- Holds the front end of a thin cable tube in the middle of a robot joint's output flange and turns with it.
- Datum: the flange's outer face, z = 0, z inward. Neither this part nor its screws may stand out of this face, because the next link closes on it.
- Flange: recess 56 mm across and 2.5 mm deep, with three M3 threads on a 46 mm circle. Screws may reach 3.5 mm into them.
- Cable tube: end turned to 17.96 mm, bore 15 mm. It ends at z = 1.5 and steps up to 19.05 mm at z = 10.
- A rotor shaft with a 22 mm bore surrounds the tube from z = 4 inward and spins at up to 2,525 rpm. It must not touch.
- A rubber plug with a 17 mm head sits on the mouth.
- Load: only the twist of four thin wires and the drag of a plastic bush that steadies the tube near its far end.
- 1,800 a year.

The spinning shaft decides the shape. Between its 22 mm bore and the 18 mm socket for the tube there are 2 mm a side. I give 1.5 mm to the boss, at 21 mm outside, and 0.5 mm to the gap.

The boss ends at z = 9, just short of the tube's step. That leaves a socket 7.5 mm long, which is enough to bond a tube that carries so little. A lip 1.5 mm thick with a 15 mm bore stops the tube and gives the rubber plug's head a seat.

The disc is 55.96 mm across, so it centres in the recess with 0.04 mm of play, and at 2.5 mm thick it ends flush. Countersinks for three M3 screws take 1.7 mm of that thickness and keep the heads flush with the face. But disc and recess are both drawn at 2.5 mm, and at the usual ±0.1 mm on each the disc could stand out by 0.2 mm. So I have the disc turned to between 2.45 and 2.5 mm, and ask the flange's designer for a recess between 2.5 and 2.55 mm deep. With both limits the disc ends flush with the face or up to 0.1 mm below it. The recess's limit must be on the flange's drawing before either part is made: in a recess only 2.4 mm deep the disc could still stand out by 0.1 mm.

Everything that matters is round about one axis, so it is turned from 6061 bar, with three holes drilled afterwards.

CAD program (build123d, mm):

```python
"""Large tube hub."""

from functools import cache
from build123d import *

CLEARANCE = {2: 2.4, 2.5: 2.9, 3: 3.4, 4: 4.5, 5: 5.5, 6: 6.6, 8: 9}  # ISO 273 medium
PILOT_PLAY = 0.04  # comes off a spigot's diameter
CLOSE_PLAY = 0.02  # the same, on the output flange's pilot and in a bonded bearing seat: H6/h5, fine-turned to a gauge
TRUE_PLAY = 0.005  # the same, on the pilots and seats that centre the rigid wave generator: ground or fine-turned, paired by gauge, and fitted with the housing warm
REAM_FIT = 0.02  # a dowel's hole is this much under its size to press, and over to slip
BOARD_THICK = 1.6
READER_WIDE = 9
READER_GAP = 0.5
ENCODER_WIDE = 4  # magnetic rim


class Module:
    """A joint module. Z is its axis and points to the output; the side port's axis is X. Each size is given as (large, small)."""

    def __init__(J, name, column):
        pick = lambda *both: both[column]
        J.name, J.large = name, column == 0

        # housing
        J.od = pick(120, 76)  # barrel
        J.nose = pick(118, 74)  # ahead of the crease, and the port's neck
        J.front = pick(60, 45.5)  # end of the barrel at the output
        J.spigot_d, J.top = pick(114, 71.6), J.front + pick(1.5, 2.5)  # the step that the sliding ring runs on
        J.crease_top, J.crease_side, J.neck_blend = pick(56, 43), pick(27, 25), pick(4, 3)
        J.rim_z, J.rim_slant = pick(-49, -30), pick(17, 15)  # the rear rim is longest on the port's side
        J.rim_bore = pick(114, 70.4)
        J.sleeve_d = pick(92, 56)  # carries the stator
        J.sleeve_floor = pick(16, 15.5)
        J.rib_angles, J.rib_wide = pick((65, 115, 245, 295), (40, 140, 220, 320)), pick(9, 7)
        J.pockets, J.pocket_d, J.pocket_hub, J.pocket_rib, J.way_d = pick(8, 6), pick(85, 51), pick(26, 17), pick(4, 3), pick(18, 11)  # ribbed face of the port
        J.way_floor = pick(50, 31)  # the cable way opens into the room round the sleeve

        # twist-lock coupling between a port and an output flange
        J.port, J.lip = pick(66.5, 43.5), pick(5, 3.5)  # mating face of the port, and the lip that stands round it
        J.face, J.flange_d, J.flange_thick = pick(74, 59), pick(113, 70), pick(7.5, 5)
        J.coupling_pcd, J.coupling_n, J.coupling_m, J.coupling_long = pick(100, 61), pick(12, 8), pick(5, 3), pick(16, 12)
        J.captive_d, J.captive_thick = pick(9, 6), pick(1, 0.5)  # ISO 10673 S washer under each head
        J.coupling_angles = [360 / J.coupling_n * (k + 0.5) for k in range(J.coupling_n)]
        J.coupling_grip = J.coupling_long - J.flange_thick - J.captive_thick
        J.keyhole, J.twist = pick(9.6, 6.8), pick(10, 13)
        J.locator_m, J.locator_long = pick(4, 2.5), pick(4, 3)
        J.locator_z, J.notch_r, J.notch_wide, J.notch_deep = J.locator_m / 2 + 0.1, pick(56, 34.3), J.locator_m + 0.1, J.locator_m + 0.4  # the notch that the locating screw enters
        J.seam = J.face - J.lip - J.front  # the gap that the sliding ring and the band close
        J.ring_od, J.band_stretch, J.band_od = pick(115.9, 73.4), pick(1.2, 0.7), pick(118.4, 74.7)  # the ring under the band

        # strain wave gear, hat type, with its crossed roller bearing: sizes 25 and 14
        J.gear_size, J.ratio = pick(25, 14), 100
        J.gear_d, J.seat, J.brim, J.brim_bore = pick(110, 70), pick(30, 26.5), pick(3.3, 2.5), pick(88, 52)
        J.outer_top, J.race_d = pick(52, 40.5), pick(89, 53.5)
        J.spline_back, J.spline_face, J.spline_d, J.spline_bore = pick(54, 43), pick(64, 50), pick(85, 50), pick(64, 36)
        J.gear_m, J.gear_n, J.gear_pcd, J.gear_long = pick(4, 3), pick(12, 8), pick(102, 64), pick(30, 20)
        J.out_pcd, J.out_long, J.out_seat = pick(77, 44), pick(25, 16), J.face - 4.2
        J.cam_front, J.cam_wide, J.cam_long = J.spline_face - 1.5, pick(10, 6), pick(14, 10)
        J.brim_oring, J.spline_oring, J.flex_wall = pick((92, 1), (55, 1)), pick((66, 1), (37, 0.7)), pick(0.6, 0.5)  # the O-rings: bore and cord
        J.skirt_d, J.skirt_long = J.spline_d + 2.4, 2.5  # the output flange is centred on the circular spline's ground outside
        J.rated, J.peak, J.speed = pick(87, 10), pick(204, 36), pick(150, 180)  # N m and degrees a second at the output; the gear bears 140 (14) as a mean and 369 (70) for a moment

        # rotor shaft, its bearings and seal
        J.shaft_bore, J.shaft_end = pick(22, 12.5), pick(30, 17)
        J.key, J.key_long, J.key_sunk = pick(4, 2), pick(10, 8), pick(2.5, 1.2)  # DIN 6885 A
        J.clip_thick, J.clip_groove, J.clip_lug, J.clip_back, J.clip_gap, J.clip_hole = pick(1.5, 1), pick(28.6, 16.2), pick(5, 3.8), pick(3.5, 2.3), pick(4.2, 3.3), pick(2, 1.7)  # DIN 471
        J.bearing_bore, J.bearing_od, J.bearing_wide = pick(40, 20), pick(52, 32), 7  # 6808, 6804
        J.front_seat, J.rear_seat, J.journal = J.bearing_od + TRUE_PLAY, J.bearing_od + CLOSE_PLAY, J.bearing_bore + 0.015  # H5, H7 for the bond, and m5, which the bearings' C3 clearance allows for
        J.seal_track = J.shaft_end - TRUE_PLAY  # h4: it is the wave generator's seat too
        J.bearing_land, J.bearing_lip = pick(43.5, 23.5), pick(46, 28)  # shoulders on the inner and the outer ring
        J.washer_od, J.washer_id, J.washer_thick, J.washer_high = pick(51.6, 31.6), pick(46.4, 26.4), pick(0.6, 0.4), pick(2.4, 1.6)
        J.washer_z, J.land_long = J.seat - pick(4, 3), pick(1.2, 0.6)
        J.front_bearing = J.washer_z - J.washer_high  # its face toward the gear
        J.seal_od, J.seal_wide = pick(37, 23), pick(4, 3)
        J.seal_z = J.spline_face + pick(1.5, 1)
        J.shaft_front = J.seal_z + J.seal_wide + 0.5
        J.wall_seal_od, J.wall_bore, J.wall_seal_z = pick(47, 26), pick(45, 24), J.washer_z + pick(0.8, 0.7)  # a second lip seal, between the gear and the motor
        J.wall_track, J.wall_track_end = J.bearing_bore - 0.04, J.wall_seal_z + J.seal_wide + 1

        # frameless motor
        J.stator_od, J.stator_bore, J.stack, J.coil_high, J.stator_rim = pick(85, 50), pick(63, 35), pick(23, 14), pick(5.5, 4), pick(2.2, 1.6)
        J.magnet_bore, J.air_gap, J.magnet_over, J.slots, J.poles = pick(51, 26), 0.6, 2, 18, 20
        J.stack_front, J.wall_back, J.coil_room = 11.5, pick(18, 16.5), pick(82, 48)
        J.stator_seat = J.stator_od + 0.05
        J.phase_wire, J.bus_wire = pick(2, 1.4), pick(2.6, 1.8)  # the tool board's Micro-Fit contacts take up to 1.85

        # rear bearing plate
        J.plate_seat, J.plate_front, J.plate_back, J.plate_d = pick(-21, -9.5), pick(-18.5, -7.5), pick(-30, -16), pick(107, 66)
        J.plate_room = pick(111.6, 69)
        J.plate_m, J.plate_r, J.plate_long = pick(4, 3), pick(49, 29.5), pick(16, 12)
        J.harness_notch, J.lead_notch, J.lead_angle = pick(16, 12), pick(10, 8), 90
        J.coil_r = (J.stator_od / 2 - J.stator_rim + J.stator_bore / 2 + 1.3) / 2  # the phase leads leave here

        # pin brake
        J.sheet = pick(3.04, 2.28)  # brake and encoder plates
        J.star_seat, J.star_thick = pick(-31, -16.7), pick(1.9, 1.52)  # the shaft's shoulder; a light star keeps the blow on the pin small
        J.star_tip, J.star_root, J.star_points, J.star_wide = pick(67.2, 43.2), pick(50, 32), 6, pick(10, 6)
        J.lining_od, J.lining_thick, J.thrust_thick, J.clutch_bore = pick(44, 26), pick(1, 0.5), pick(1.21, 0.76), J.shaft_end + 0.2
        J.flat = J.shaft_end / 2 - pick(1, 0.7)  # drives the thrust washer
        J.star_back = J.star_seat - J.lining_thick - J.star_thick
        J.thrust_back = J.star_back - J.lining_thick - J.thrust_thick
        J.spring_od, J.spring_bore, J.spring_thick, J.spring_free = pick(46.5, 27.7), pick(30.5, 17.3), pick(0.6, 0.4), pick(1.5, 1)  # disc springs of the ball bearing series
        # Nested springs add their forces. On two linings with a friction of 0.18 the star slips at 197 (29) N m of output:
        # over the 110 (10) that the loaded arm weighs, and under the gear's peak.
        J.springs, J.spring_fitted, J.spring_newtons = pick(2, 1), pick(0.85, 0.6), pick(150, 80)
        J.rear_clip = J.thrust_back - J.spring_fitted - (J.springs - 1) * J.spring_thick  # its face toward the star
        J.brake_angle, J.brake_r = pick(180, 152), pick(36, 23.5)
        J.solenoid_d, J.solenoid_long, J.solenoid_m, J.solenoid_pitch = pick(20, 13), pick(17, 13.5), pick(12, 8), pick(1, 0.75)
        J.pin_d, J.pin_collar, J.pin_collar_long, J.stroke = pick(5, 3), pick(10, 7), pick(3, 2.4), pick(3.2, 2.5)
        J.stem_d, J.stem_guided = pick(4, 3), pick(3, 2)  # the pin's stem passes outside the star and stays in the bearing plate
        J.guide_d, J.guide_deep = J.stem_d + 0.1, J.stem_guided + J.stroke + 0.5

        # pillars and what they carry
        J.pillar_m, J.pillar_r = pick(4, 3), pick(48, 29)
        J.pillar_angles = pick((45, 135, 225, 315), (60, 180, 300))
        J.pillar_long = pick((8, 8, 10, 15), (6, 6, 10, 8))
        J.pillar_z = [J.plate_back]  # the foot of each tier, and the top of the last
        for long, carried in zip(J.pillar_long, (J.sheet, J.sheet, BOARD_THICK, 0)):
            J.pillar_z.append(J.pillar_z[-1] - long - carried)
        J.brake_plate, J.encoder_plate, J.board_top, J.pillar_top = J.pillar_z[1:]  # rear faces
        J.brake_plate_bore = pick(48, 25)
        J.dowel_d, J.dowel_long, J.dowel_angles = pick(4, 3), pick(30, 22), (22, 202)  # locate both plates on the bearing plate, and take the brake's blows
        J.dowel_holes = (J.dowel_d + 0.2, J.dowel_d + REAM_FIT)  # the far dowel only clocks a plate; the one beside the brake places it
        J.puller_m = pick(3, 2.5)  # two threads in each encoder ring
        J.reader_angle, J.encoder_d = pick(270, 240), pick(46, 30)
        J.reader_r = J.encoder_d / 2 + READER_GAP + READER_WIDE / 2
        J.motor_ring, J.motor_ring_bore = J.brake_plate - 0.5, J.shaft_end - 1
        J.bush_d, J.bush_collar, J.bush_flange = pick(23, 14), pick(26, 16.5), 1
        J.output_ring = J.encoder_plate - J.bush_flange - 0.4
        J.board_d, J.board_bore = pick(107, 66), pick(16, 11)

        # sockets on the drive board: angle, radius of the mouth (negative if it faces the bore), sideways, pitch, height of the wires
        J.run_r, terminal, high = pick(50.8, 31), pick(5.08, 3.5), pick(4.2, 3.5)
        J.bore_angle = pick(200, 190)
        J.sockets = {
            "port power": (0, pick(39, 23), pick(-4.5, -3.6), terminal, high),
            "port CAN": (0, pick(42, 23.5), pick(5.4, 4.2), 1.25, 2.2),
            "bore power": (J.bore_angle, pick(-19, -9.5), 0, terminal, high),
            "bore CAN": (J.bore_angle + 180, pick(-14, -8.5), 0, 1.25, 2.2),
            "motor": (J.lead_angle, pick(40, 23), 0, terminal, high),
            "Hall sensors": (pick(112, 114), pick(45, 26.5), 0, 1, 6.3),  # upright
            "brake": (J.brake_angle, pick(45, 26), 0, 1, 2),
            "motor encoder": (J.reader_angle, pick(43, 23.5), pick(-6.2, -5), 1, 2),
            "output encoder": (J.reader_angle, pick(43, 23.5), pick(6.2, 5), 1, 2),
        }

        # cable tube
        J.tube_stock, J.tube_bore, J.tube_run, J.tube_end = pick(19.05, 11.112), pick(15, 8), pick(18.8, 10.9), pick(18, 10)
        J.bush_bore = J.tube_run + 0.2  # the bore closes when the bush is pressed in, and again as the joint warms
        J.motor_ring_seat, J.output_ring_seat = J.motor_ring_bore + pick(0.03, 0.025), J.tube_end + pick(0.04, 0.03)  # the encoder rings, whose bores are H6, are pressed on
        J.plug_wall = pick(2, 0.8)
        J.waves, J.wave_high = pick(4, 6), pick(3, 1.5)  # the wires snake through the tube with 2.7 (2.2) of slack, of which a twist of 175 degrees takes 0.1
        J.liner_wall, J.liner_long = pick(0.5, 0.4), J.face - J.output_ring + ENCODER_WIDE
        J.hub_d, J.hub_thick, J.hub_boss, J.hub_long, J.hub_pcd, J.hub_m, J.hub_screw = pick(56, 36), pick(2.5, 2), pick(21, 12), pick(9, 7), pick(46, 29), pick(3, 2.5), 6

        # cap
        J.cap_z, J.cap_d, J.cap_round, J.cap_draft = pick(-85, -57), pick(113, 71), pick(3.5, 3), 1.5
        J.cap_wall, J.cap_floor = pick(2.3, 2), pick(2.8, 2)
        J.skirt_play = 0.4  # a side, over the barrel as cast
        J.bead_d, J.bead_back, J.bead_draft, J.skirt = J.od + 3.2, 4, 0.6, 1
        J.well_d, J.well_floor, J.cap_screw, J.cap_screw_flange = pick(9.6, 7.4), pick(2.3, 2), pick(8, 6), pick(9.2, 6.9)


LARGE = Module("Large", 0)


def half_section(*corners):
    """The outline of a round piece through (diameter, z); a third number chamfers that corner."""
    points = [Vector(c[0] / 2, c[1]) for c in corners]
    outline = []
    for k, corner in enumerate(corners):
        here, beside = points[k], (points[k - 1], points[(k + 1) % len(points)])
        outline += [here + (p - here).normalized() * corner[2] for p in beside] if len(corner) > 2 else [here]
    with BuildSketch(Plane.XZ) as section:
        with BuildLine():
            Polyline(*outline, close=True)
        make_face()
    return section.sketch


@cache
def make_tube_hub(J):
    """Holds the cable tube in the output flange; its face is z = 0. Z points outward here, so the brief's z = 9 is -9."""
    rim = J.hub_d - PILOT_PLAY  # the disc's thickness, hub_thick, is an upper limit: +0/-0.05; the recess needs +0.05/0, so that the disc can't stand out
    with BuildPart() as hub:
        revolve(half_section((J.tube_bore, 0, 0.6), (rim, 0, 0.3), (rim, -J.hub_thick, 0.4), (J.hub_boss, -J.hub_thick), (J.hub_boss, -J.hub_long, 0.2), (J.tube_end, -J.hub_long, 0.3), (J.tube_end, -1.5), (J.tube_bore, -1.5)), Axis.Z)
        with PolarLocations(J.hub_pcd / 2, 3, 60):
            CounterSinkHole(CLEARANCE[J.hub_m] / 2, 1.12 * J.hub_m, counter_sink_angle=90)
    return hub.part


result = make_tube_hub(LARGE)
```
